In the gearbox of a floor robot's brush, one double gear links the motor's pinion to the output gear; 60,000 a year. It turns on a fixed 2 mm steel pin between two thrust faces 5.5 mm apart. From the first face as datum, the acetal output gear, module 0.6 with 36 teeth, spans -1.5 to 2.0 mm at 19.8 mm centres; its hub, 6.9 mm across, goes on to 4.45 mm. The acetal motor pinion, module 0.5 with 12 teeth and a profile shift of +0.3, spans 0 to 5.8 mm at 18.5 mm centres. The first face is the top of a boss about 5 mm across that stands on the case floor at -1.8 mm; the roof is at 6.1 mm, and the case wall at 16.5 mm radius. The output needs 0.05 N m at 1,300 rpm, with peaks of 0.2 N m. The case is greased and closed.

The centre distances fix the teeth: 62 of module 0.5 toward the motor, with a shift of -0.3 to match the pinion, and 30 of module 0.6 toward the output. The wheel's tips reach 15.9 mm, 0.6 mm inside the case and 0.5 mm clear of the output gear's hub. Both mating gears are acetal, so I choose PA6; unlike plastics wear less on each other. At the peak the output teeth carry 0.2 / 0.0108 = 18.5 N over 3.5 mm of face, about 24 MPa. The wheel is 3 mm wide. The smaller gear has to reach down past the pin's boss, so it is hollow, 12.4 mm inside, which also leaves an even 2 mm wall under its teeth. A 5 mm hub runs on the pin with 0.1 mm of play and floats 0.2 mm between the thrust faces. Moulding gives both sets of teeth in one piece, true to each other.

The model, in build123d:

```python
"""Roller cluster gear. z = 0 is the outside of the case floor; the first thrust face, the brief's datum, is at z = 3.6."""

from functools import cache
from math import acos, cos, degrees, pi, radians, sin, tan
from build123d import *

DRAFT = 1.0
LEAD_IN = 0.3  # chamfer at the mouth of a bore
PIN_D = 2
SHIFT = 0.3
BACKLASH = 0.06
ROLLER_STAGES = [(0.6, 36, 30), (0.5, 62, 12)]
ROLLER_PLANES = (2.1, 5.9)
CASE_T = 11.3
FAST_WHEEL_W = 3
CASE_PIN_BOSS = 3.6


def polar(r, angle, centre=(0, 0)):
    return centre[0] + r * cos(radians(angle)), centre[1] + r * sin(radians(angle))


def discs(d, *centres):
    with BuildSketch() as s:
        with Locations(*[c[:2] for c in centres or [(0, 0)]]):
            Circle(d / 2)
    return s.sketch


def poly(*corners):
    """A polygon; a corner (x, y, r) is rounded."""
    with BuildSketch() as s:
        Polygon(*[c[:2] for c in corners], align=None)
        for x, y, r in (c for c in corners if len(c) > 2):
            fillet(s.vertices().sort_by_distance((x, y, 0))[0], r)
    return s.sketch


def prism(sketch, z0, z1, angle=DRAFT, at=Location()):
    """The sketch extruded from z0, where it has its size, to z1; it narrows by the draft angle."""
    way, solids = (0, 0, 1 if z1 > z0 else -1), []
    for face in sketch.faces():
        solid = Solid.extrude(face.moved(Pos(0, 0, z0)), (0, 0, z1 - z0))
        if angle:
            solid = solid.draft([f for f in solid.faces() if abs(f.normal_at().Z) < 0.5], Plane((0, 0, z0), z_dir=way), angle)
        solids.append(solid.moved(at))
    return solids[0] if len(solids) == 1 else Compound(solids)


def pad(sketch, z0, z1, angle=DRAFT, at=Location()):
    add(prism(sketch, z0, z1, angle, at))


def pocket(sketch, z0, z1, angle=DRAFT, at=Location()):
    cut(prism(sketch, z0, z1, angle, at))


def cut(solids):
    add(solids, mode=Mode.SUBTRACT)


def turned(*corners, centre=(0, 0)):
    """The profile (r, z) revolved about the upright through centre."""
    return Solid.revolve(poly(*corners).face().rotate(Axis.X, 90), 360, Axis.Z).rotate(Axis.Z, -90).moved(Pos(*centre))


def chamfered_bore(d, z0, z1, *centres, lead=LEAD_IN):
    """A bore with a lead-in at z0."""
    throat = z0 + (lead if z1 > z0 else -lead)
    cut([turned((0, z0), (d / 2 + lead, z0), (d / 2, throat), (d / 2, z1), (0, z1), centre=c[:2]) for c in centres or [(0, 0)]])


def gear(module, teeth, shift=0.0, driver=False):
    """Involute teeth, 20 degrees. A wheel has a tooth toward +x, a driver a gap toward -x."""
    pressure, pitch = radians(20), module * teeth / 2
    base, tip, root = pitch * cos(pressure), pitch + module * (1 + shift), pitch - module * (1.25 - shift)
    involute = lambda a: tan(a) - a
    half = lambda r: degrees((module * (pi / 2 + 2 * shift * tan(pressure)) - BACKLASH) / (2 * pitch) + involute(pressure) - involute(acos(min(base / r, 1))))
    foot, step = (base if base > root + 0.05 else root), 360 / teeth
    flank, edges = (foot, (foot + tip) / 2, tip), []
    for k in range(teeth):
        a = k * step + (180 + step / 2) * driver
        edges += [Edge.make_three_point_arc(*[polar(r, a + way * half(r)) for r in flank]) for way in (-1, 1)]
        edges.append(Edge.make_line(polar(tip, a - half(tip)), polar(tip, a + half(tip))))
        edges.append(Edge.make_line(polar(root, a + half(foot)), polar(root, a + step - half(foot))))
        if foot > root:
            edges += [Edge.make_line(polar(root, a + way * half(foot)), polar(foot, a + way * half(foot))) for way in (-1, 1)]
    return Face(Wire(edges))


CLUSTER_PAD = ROLLER_PLANES[1] + FAST_WHEEL_W + 0.2


@cache
def make_roller_cluster_gear():
    (slow, _, pinion), (fast, wheel, _) = ROLLER_STAGES
    z0, z1 = ROLLER_PLANES
    with BuildPart() as p:
        pad(gear(fast, wheel, -SHIFT), z1, z1 + FAST_WHEEL_W, 0)
        pad(gear(slow, pinion, driver=True), z1, z0, 0)
        pocket(discs(12.4), z0, z1 + 1)
        pad(discs(5), CASE_PIN_BOSS + 0.1, CLUSTER_PAD - 0.1, 0)
        chamfered_bore(PIN_D + 0.1, CASE_PIN_BOSS + 0.1, CASE_T)
    return p.part


result = make_roller_cluster_gear()
```
